- Two plates form the sprung arm that carries a track's front wheels; 240 a year.
- Datum: arm pivot, x forward, z up, mm.
- Pivot: flanged bush, 23 mm outside, on a 20 mm journal.
- Lower wheel's axle: 15 mm at (131, -68), 2.4 kN upward per plate.
- Damper pin: 10 mm end at (93.5, 66), 3.5 kN per plate.
- The upper wheel's block slides on a line through the pivot, 16.4° up. Its tongue, 42 × 22 mm, is centred 210 from the pivot and moves 25 back and 14 forward.
- A bar on that line, 121 from the pivot, is held by an M8 screw.
- A fixed 14 mm pin, 37 behind the pivot, must stop the arm at 2° down and 12° up.
- Width between block and side beam: 8.45 mm, including the bush's 1.5 mm flange.
- Mud and grit.

Only 8.45 mm is free beside the block, and the bush flange takes 1.5 of it. A 6.35 mm plate leaves 0.6 mm of play. In that thickness S355 carries the load easily: the damper's 3.5 kN on a 10 mm pin end gives 55 MPa.

The outline is laser cut. The bush, pin and lower axle holes are then reamed, since they set the fit.

The sliding block runs in a window 81 × 22.4 mm. That is the 42 mm tongue plus 39 mm of travel, with 0.4 mm of play in height. A rail of about 14 mm stays above it, and one of about 19 mm below.

Behind the pivot a short tail holds a curved slot 14.4 mm wide. Its ends meet the fixed pin at 2° down and 12° up, so the plate is its own stop. Three more openings lighten the web between the loaded points.

The part in CadQuery (millimetres):

```python
"""Nose plate. The nose arm: the lower idler's axle, a guide for the upper one, the spring eye, and a tail with a slot for its stop.

Drawn flat, with the arm pivot at the origin: x forward, y up (the brief's z), and the thickness along z.
NOSE_PIVOT, LOW_IDLER, HIGH_IDLER, BEAM_EYE and NOSE_EYE are places on the robot, forward and above the ground."""

from math import atan2, cos, degrees, hypot, radians, sin
import cadquery as cq

PLATE = 6.35
TREAD = 10
BELT = 12
RUN_Z = TREAD + BELT
IDLER_R = 70
LOW_IDLER = (306, RUN_Z + IDLER_R)
HIGH_IDLER = (386, 222)
RIM_BEARING = (15, 35, 15.9)
NOSE_PIVOT = (175, 160)
BUSH_D = 23
PIN_D = 14
SPIGOT_D = 10
CRANK_EYE = (-70, 81)
STRUT_L = -2 * CRANK_EYE[0]
BEAM_EYE, NOSE_STRUT_SLOPE = (129, 238), -5
NOSE_EYE = (BEAM_EYE[0] + STRUT_L * cos(radians(NOSE_STRUT_SLOPE)), BEAM_EYE[1] + STRUT_L * sin(radians(NOSE_STRUT_SLOPE)))
NOSE_STOP, NOSE_RANGE = (-37, 0), (-2, 12)  # the stop pin's middle from the nose pivot; the arm's swing in degrees, up positive
TAKE_UP_SLOPE = degrees(atan2(HIGH_IDLER[1] - NOSE_PIVOT[1], HIGH_IDLER[0] - NOSE_PIVOT[0]))
TAKE_UP_SLOT, TAKE_UP_PLAY, TAKE_UP_RAIL = (-25, 14), 0.4, 25  # back to fit the track, and forward as it wears
BLOCK_AT = -10
TONGUE = (42, 22, 3)
TENSION_AT = -99


def polar(r, angle, about=(0, 0)):
    return (about[0] + r * cos(radians(angle)), about[1] + r * sin(radians(angle)))


def relative(point, origin):
    return (point[0] - origin[0], point[1] - origin[1])


def along(s, t=0):
    """A place on the take-up's line, s forward of the upper idler and t above the line, from the nose pivot."""
    return relative(polar(t, TAKE_UP_SLOPE + 90, polar(s, TAKE_UP_SLOPE, HIGH_IDLER)), NOSE_PIVOT)


def outline(*corners):
    """A plate with a closed outline; a corner is (x, y), or (x, y, radius)."""
    plate = cq.Workplane("XY").polyline([c[:2] for c in corners]).close().extrude(PLATE)
    for x, y, radius in (c for c in corners if len(c) > 2):
        plate = plate.edges(cq.selectors.NearestToPointSelector((x, y, PLATE / 2))).fillet(radius)
    return plate


def disc(centre, radius):
    return cq.Workplane("XY").center(*centre).circle(radius).extrude(PLATE)


def slot(a, b, width):
    dx, dy = relative(b, a)
    return (
        cq.Workplane("XY")
        .center((a[0] + b[0]) / 2, (a[1] + b[1]) / 2)
        .slot2D(hypot(dx, dy) + width, width, degrees(atan2(dy, dx)))
        .extrude(PLATE)
    )


def arc_slot(radius, start, end, width):
    middle, inner, outer = (start + end) / 2, radius - width / 2, radius + width / 2
    return (
        cq.Workplane("XY")
        .moveTo(*polar(outer, start))
        .threePointArc(polar(outer, middle), polar(outer, end))
        .threePointArc(polar(width / 2, end + 90, polar(radius, end)), polar(inner, end))
        .threePointArc(polar(inner, middle), polar(inner, start))
        .threePointArc(polar(width / 2, start - 90, polar(radius, start)), polar(outer, start))
        .close()
        .extrude(PLATE)
    )


low, eye = (relative(p, NOSE_PIVOT) for p in (LOW_IDLER, NOSE_EYE))
bar = along(TENSION_AT)
(back, front), tip = TAKE_UP_SLOT, along(TAKE_UP_SLOT[1])
stop_r, stop_angle = hypot(*NOSE_STOP), degrees(atan2(NOSE_STOP[1], NOSE_STOP[0]))

part = outline((0, 32), (eye[0] - 13, 36, 5), (eye[0] - 13, eye[1]), polar(13, 35, eye), (eye[0] + 28, 48, 8), (*along(-62, TAKE_UP_RAIL), 10),
               along(front, TAKE_UP_RAIL), polar(TAKE_UP_RAIL, -28, tip), (low[0] + 62, -38, 20), polar(19, -65, low), polar(19, -135, low), (76, -32, 20), (0, -32))
part = part.union(disc((0, 0), 32))
part = part.union(slot((0, 0), polar(stop_r, stop_angle - 5), 38))
for centre, radius in ((eye, 13), (tip, TAKE_UP_RAIL), (low, 19)):
    part = part.union(disc(centre, radius))

part = part.cut(slot((62, 2), (104, 2), 17))
part = part.cut(outline((eye[0] - 5, 36, 2), (eye[0] + 12, 36, 2), (eye[0] - 5, 57, 2)))
part = part.cut(outline((136, 8, 6), (146, -36, 6), (186, -22, 6), (200, 28, 6)))
guide = (
    cq.Workplane("XY")
    .center(*along(BLOCK_AT + (back + front) / 2))
    .transformed(rotate=(0, 0, TAKE_UP_SLOPE))
    .rect(TONGUE[0] + front - back, TONGUE[1] + TAKE_UP_PLAY)
    .extrude(PLATE)
    .edges("|Z")
    .fillet(TONGUE[2])
)
part = part.cut(guide)
part = part.cut(arc_slot(stop_r, stop_angle - NOSE_RANGE[1] + 0.3, stop_angle - NOSE_RANGE[0] - 0.3, PIN_D + 0.4))
for centre, d in (((0, 0), BUSH_D), (low, RIM_BEARING[0]), (eye, SPIGOT_D), (bar, 8.4)):
    part = part.cut(disc(centre, d / 2))

result = part
```
